Brings battery plus from two contactors down to eight arm fuses in a drone. Datum: aircraft centre, y to the nose, z = 0 on top of the lower insulators, in mm.

- Contactor tabs: M8 at (±46, −122), z = 82.5.
- Insulators: M6 at (±70, 0), z = 0.
- Fuse tags: M6 at (±34.1, ±61.2) and (±62.5, ±31.6), lying on this part's upper face at z = 3.
- Minus disc: 108 across, z = 25 to 28, at the centre. Its insulators rise at (0, ±22).
- Two battery minus leads, 9.5 mm thick, come from the rear at x = ±32, z = 36. An insulating boot, glued to this part, holds them off.
- A deck plate between the two levels, already in place, is open from y = −114 to 114, but a 48 mm wide tongue reaches back from its front edge to y = 66.
- A stick-on current sensor must see the whole current in one place.
- Current: 360 A for 15 minutes, 900 A peak. One contactor may have to carry the 360 A.
- Vibration, damp air.
- 60 a year.

One piece of copper replaces a stack of bolted joints, each of which could loosen and heat up. It is laser-cut from 3 mm sheet, bent twice and tinned against damp.

At the top, a cross-piece of 114 × 26 mm takes both contactors. If one fails, 360 A run through 26 × 3 = 78 mm², or 4.6 A/mm².

From there a 30 mm wide riser drops through the deck's opening at y = −98, over 40 mm from the minus disc. The rear minus leads pass only 12 mm from its edges, so the boot must cover its back and both edges there. It carries everything, so the sensor sits here: 360 / 90 = 4 A/mm² in hover, and 10 for the moments of peak thrust.

At the bottom it opens into a ring, 160 mm outside and 116 inside, lying 22 mm below the disc. The current splits both ways round, so a 22 mm width is enough even at the stud holes. The eight fuse holes are 6 mm, for pressed-in studs: a fuse is then changed from above, with no nut to hold below. The bar itself also goes in from above, held 15 mm back to pass the deck's tongue: it measures 178 mm from the riser's back to the ring's front, and the opening 180.

CAD program (CadQuery, mm):

```python
"""Feed bar. In one piece from both contactors down to the ring that carries the eight arm fuses.
Here z = 0 is the plane of the arms, 15 above the top of the lower insulators."""

from math import cos, radians, sin
import cadquery as cq


def polar(r, bearing, side=0):
    """A point r out along a bearing (clockwise from the nose), and side to the left of that line."""
    s, c = sin(radians(bearing)), cos(radians(bearing))
    return r * s - side * c, r * c + side * s


BEARINGS = (39, 73, 107, 141, 219, 253, 287, 321)
CLEAR = {3: 3.4, 4: 4.5, 5: 5.5, 6: 6.6, 8: 9}
SPAR_H = 80
LANE = 12
PLATE_T = 2.5
DECK_Z = SPAR_H / 2 + PLATE_T
BAR_W = 30
BAR_T = 3
INSULATOR_H = 25
PLUS_DS, PLUS_STUDS = (116, 160), [(70, 0), (-70, 0)]  # the plus ring lies round the disc and below it
ARM_FUSE_AT = 69
PLUS_Z = -SPAR_H / 2 + INSULATOR_H
SIDES = [1 if b % 180 < 90 else -1 for b in BEARINGS]  # on which side of its arm's bearing each fuse lies; 1 is left
LINK_Z, LINK_PITCH = DECK_Z + INSULATOR_H, 92
CONTACTOR_X, CONTACTOR_Y = 46, -168
FEED_Y = -95

FUSE_STUDS = [polar(ARM_FUSE_AT, b, side * LANE) for b, side in zip(BEARINGS, SIDES)]
LUGS = [(x, CONTACTOR_Y + LINK_PITCH / 2) for x in (CONTACTOR_X, -CONTACTOR_X)]

lug = LUGS[0][1]
ring_y = -sum(PLUS_DS) / 4

# the folded strip, bent at an inside radius of its thickness
strip = (
    cq.Workplane("YZ")
    .polyline([
        (lug, LINK_Z),
        (FEED_Y - BAR_T, LINK_Z),
        (FEED_Y - BAR_T, PLUS_Z),
        (ring_y, PLUS_Z),
        (ring_y, PLUS_Z + BAR_T),
        (FEED_Y, PLUS_Z + BAR_T),
        (FEED_Y, LINK_Z + BAR_T),
        (lug, LINK_Z + BAR_T),
    ])
    .close()
    .extrude(BAR_W / 2, both=True)
)
for y, z, r in (
    (FEED_Y - BAR_T, LINK_Z, BAR_T),
    (FEED_Y, LINK_Z + BAR_T, 2 * BAR_T),
    (FEED_Y, PLUS_Z + BAR_T, BAR_T),
    (FEED_Y - BAR_T, PLUS_Z, 2 * BAR_T),
):
    strip = strip.edges(cq.selectors.NearestToPointSelector((0, y, z))).fillet(r)

# the crosspiece on the contactors
crosspiece = (
    cq.Workplane("XY", origin=(0, lug - 3, LINK_Z))
    .box(2 * CONTACTOR_X + 22, BAR_W - 4, BAR_T, centered=(True, True, False))
    .edges("|Z")
    .fillet(6)
)

# the plus ring
ring = (
    cq.Workplane("XY", origin=(0, 0, PLUS_Z))
    .circle(PLUS_DS[1] / 2)
    .circle(PLUS_DS[0] / 2)
    .extrude(BAR_T)
)

bar = strip.union(crosspiece).union(ring)
for places, d in ((LUGS, CLEAR[8]), (PLUS_STUDS, CLEAR[6]), (FUSE_STUDS, 6)):
    bar = bar.cut(cq.Workplane("XY").pushPoints(places).circle(d / 2).extrude(200, both=True))

result = bar
```
